This closes the motor room in the turret of a robot arm and brings cooling air in. The datum is the turret's upright face, at the middle of its screw pattern; x is across, y up.
- Turret: M5 threads at (0, ±108), (±66, ±108) and (±118, ±39); opening 214 × 203 mm centred at y = −2; a 1 mm gasket lies between.
- Fan: 92 mm square, 25 deep, M4 inserts on an 82.5 mm square centred at y = −4, with 40 mm of free air behind it.
- Outside the fan go a 100 mm round filter mat, 4 mm thick, and a 140 mm square louvre plate centred at y = 2. Its screws are four M4 on a 118 mm square and two M3 at x = 48, 51 mm above and below its middle.
- From 23 mm off the face outward, an arm sweeps each top corner, down to the line from (±96, 115) to (±125, 98).
- Splashed; it must drain.
- 300 a year.

A deep box with a thick roof and hollowed sides suits a sand casting, and 300 a year won't repay a die. I use A356, mill it from both sides and paint it.

It is 250 × 230 mm at the foot and 75 mm deep. With a 6 mm roof and the fan under it, 45 mm stays free behind the fan. The sides lean in by 10 mm over the height, which gives generous draft, and the walls are about 5 mm.

The ten M5 screws sit at the edge, on a flange 6 mm thick. Hollows of 16 mm radius in the sides let a key reach them straight from the front. At each top corner two hollows run into one. That also takes the corner well away from the sweeping arm, which would pass a full corner by only about 2 mm.

The roof has an 88 mm air window and a recess 3 mm deep, so the louvre plate squeezes the 4 mm mat. The hollows divide the floor into four pockets, so each has its own 6 mm drain hole, at x = ±33 and x = ±92, 10 mm off the turret's face. With a single hole the other three pockets would hold water about 6 mm deep, until it spills into the turret's opening. Now less than 1 mm stays, against the gasket, where the floor is lowest.

CAD program (CadQuery, mm):

```python
"""Motor cover. The brief's datum lies at x = 0, y = 195, z = 102 here, and z points away from the turret."""

import math
import cadquery as cq

STOCK = 2  # left on castings where they are machined
GASKET_T = 1
CLEARANCE = {3: 3.4, 4: 4.5, 5: 5.5, 6: 6.6, 8: 9}


def corners_of(width, height, centre=(0, 0)):
    return [(centre[0] + i * width / 2, centre[1] + j * height / 2) for i, j in ((1, 1), (-1, 1), (-1, -1), (1, -1))]


def mirrored(points):
    return [*points, *((-x, y) for x, y in points if x)]


def rounded_rectangle(width, height, radius):
    return cq.Sketch().rect(width, height).vertices().fillet(radius)


FAN_SIZE = 92
FAN_PITCH = 82.5
COVER_W, COVER_H, COVER_R, COVER_Y, COVER_SEAT_S = 250, 230, 36, 195, 102
COVER_SCREWS = mirrored([(0, 303), (66, 303), (118, 234), (118, 156), (66, 87), (0, 87)])
COVER_FACE_S, COVER_FLANGE_T, COVER_WALL, COVER_LEAN, COVER_EDGE = 178, 6, 4.5, 10, 21
COVER_FOOT_S = COVER_SEAT_S + GASKET_T
SCALLOP_R, SCALLOP_EDGE = 16, 4
GRILLE = (140, 140, 8)
GRILLE_Y = 197
GRILLE_SCREWS = (118, 118)
GRILLE_DROP = 6
GRILLE_SIDE_SCREWS = [(48, 51), (48, -51)]
FAN_XY, COVER_ROOF_T, FILTER_D, FILTER_T = (0, GRILLE_Y - GRILLE_DROP), 6, 100, 4  # a mat behind the louvres keeps spray and dust from the fan
COVER_FAN_HOLES = corners_of(FAN_PITCH, FAN_PITCH, FAN_XY)
COVER_DRAINS = mirrored([(33, COVER_FOOT_S + 9), (92, COVER_FOOT_S + 9)])  # one for each pocket between the hollows
COVER_GRILLE_TAPS = corners_of(*GRILLE_SCREWS, (0, GRILLE_Y))
COVER_SIDE_TAPS = [(x, y + GRILLE_Y) for x, y in GRILLE_SIDE_SCREWS]


def scallops(z, radius):
    """The hollows that lead to the cover's screws; those beside each top corner run into one."""
    half, top, bottom = COVER_W / 2, COVER_Y + COVER_H / 2, COVER_Y - COVER_H / 2
    (top_x, _), (_, upper_y), (_, lower_y) = COVER_SCREWS[1:4]
    bend = COVER_R + 4
    outlines = (
        cq.Workplane(origin=(0, 0, z))
        .pushPoints(mirrored([(0, top), (half, lower_y), (top_x, bottom), (0, bottom)]))
        .circle(radius)
        .vals()
    )
    for side in (1, -1):
        corner = (
            cq.Workplane(origin=(0, 0, z))
            .moveTo(side * top_x, top)
            .lineTo(side * (half - bend), top)
            .tangentArcPoint((side * half, top - bend), relative=False)
            .lineTo(side * half, upper_y)
            .offset2D(radius)
        )
        outlines += corner.vals()
    return outlines


def cover_shell(inset, foot, top, scallop_foot):
    shell = (
        cq.Workplane(origin=(0, COVER_Y, foot))
        .placeSketch(rounded_rectangle(COVER_W - 2 * inset, COVER_H - 2 * inset, COVER_R - inset))
        .extrude(top - foot, taper=math.degrees(math.atan(COVER_LEAN / (COVER_FACE_S - COVER_FOOT_S))))
        .faces(">Z")
        .edges()
        .fillet(COVER_EDGE - inset)
    )
    for low, high in zip(scallops(scallop_foot, SCALLOP_R + inset), scallops(top + 1, SCALLOP_R + inset + 2)):
        hollow = cq.Solid.makeLoft([low, high], True)
        skins = [*shell.shells().vals(), *hollow.Shells()]

        def is_rim(edge):
            """Whether the edge lies where the hollow breaks through the skin, above its floor."""
            if edge.Center().z <= scallop_foot + 1:
                return False
            middle = cq.Vertex.makeVertex(*edge.positionAt(0.5).toTuple())
            return all(skin.distance(middle) < 0.01 for skin in skins)

        shell = shell.cut(hollow)
        if not inset:
            shell = shell.edges().filter(is_rim).fillet(SCALLOP_EDGE)
    return shell


body = cover_shell(0, COVER_FOOT_S - STOCK, COVER_FACE_S - 0.5, COVER_FOOT_S + COVER_FLANGE_T + 1)
grille_pad = (
    cq.Workplane(origin=(0, GRILLE_Y, COVER_FACE_S - 1))
    .placeSketch(rounded_rectangle(GRILLE[0] + 3, GRILLE[1] + 3, GRILLE[2] + 1.5))
    .extrude(1 + STOCK, taper=10)
)
room = cover_shell(COVER_WALL + 0.5, COVER_FOOT_S - STOCK, COVER_FACE_S - COVER_ROOF_T, COVER_FOOT_S - STOCK - 1)
machined = cq.Workplane(origin=(0, COVER_Y, COVER_FOOT_S)).box(
    COVER_W + 50, COVER_H + 50, COVER_FACE_S - COVER_FOOT_S, centered=(True, True, False)
)
cover = body.union(grille_pad).cut(room).intersect(machined)

front = cq.Workplane(origin=(0, 0, COVER_FACE_S))
foot = cq.Workplane(origin=(0, 0, COVER_FOOT_S))
spot_face = cq.Workplane(origin=(0, 0, COVER_FOOT_S + COVER_FLANGE_T + 1))
underside = cq.Workplane("XZ", origin=(0, COVER_Y - COVER_H / 2, 0))

# fan window, with the seat of the filter mat
cover = cover.cut(front.pushPoints([FAN_XY]).circle(FILTER_D / 2).extrude(-(FILTER_T - 1)))
cover = cover.cut(front.pushPoints([FAN_XY]).circle((FAN_SIZE - 4) / 2).extrude(-(COVER_ROOF_T + 0.5)))

# cover screws
cover = cover.cut(spot_face.pushPoints(COVER_SCREWS).circle(11 / 2).extrude(-1))
cover = cover.cut(foot.pushPoints(COVER_SCREWS).circle(CLEARANCE[5] / 2).extrude(COVER_FLANGE_T + 1))

# grille and fan screws
cover = cover.cut(front.pushPoints(COVER_GRILLE_TAPS).circle(4 / 2).extrude(-6))
cover = cover.cut(front.pushPoints(COVER_SIDE_TAPS).circle(3 / 2).extrude(-COVER_ROOF_T))
cover = cover.cut(front.pushPoints(COVER_FAN_HOLES).circle(CLEARANCE[4] / 2).extrude(-COVER_ROOF_T))
cover = cover.cut(front.pushPoints(COVER_FAN_HOLES).circle(8.5 / 2).extrude(-2.5))

# drains
cover = cover.cut(underside.pushPoints(COVER_DRAINS).circle(6 / 2).extrude(-8))

result = cover
```
